On the nose of a cleaning robot, this plate meets a sprung contact of the charging station and carries 46 A at 43.8 V. It lies on a flat insulating carrier, 102 × 29 mm with round ends, which has two 6.6 mm holes 30 mm to either side of its middle for fixing and current. An infrared sensor of 12.2 mm diameter looks out through the middle of both. The plate of the other pole is centred 65 mm below. It is touched at every docking, often wet, and people can brush against it. 300 a year.

Brass conducts well, can be cut from sheet and takes both weld studs and nickel, which keeps the face clean in the wet. The plate is laser-cut, tumbled to take off sharp edges, and plated once its studs are on.

- **Outline:** 98 × 25 mm with round ends. It leaves a rim of insulator nearly 2 mm wide all round, while giving the dock a wide target. The gap to a plate of the same height below is 40 mm.
- **Thickness:** 3.04 mm. At the sensor's hole (25 − 12.4) × 3.04 = 38 mm² remain, so 46 A is only 1.2 A/mm². It is also half the diameter of an M6 stud, enough to weld one on from behind and keep the front free of screw heads.
- **Hole:** 12.4 mm, which lets the sensor through with 0.1 mm around it.

CAD program (CadQuery, mm):

```python
"""Upper contact."""

import cadquery as cq

CONTACT_SIZE = (98, 25)
SHEET = 3.04

DOCK_EYE = 12.4

result = (
    cq.Workplane("XY")
    .slot2D(*CONTACT_SIZE)
    .extrude(SHEET)
    .faces(">Z")
    .workplane(origin=(0, 0, SHEET))
    .hole(DOCK_EYE)
)
```
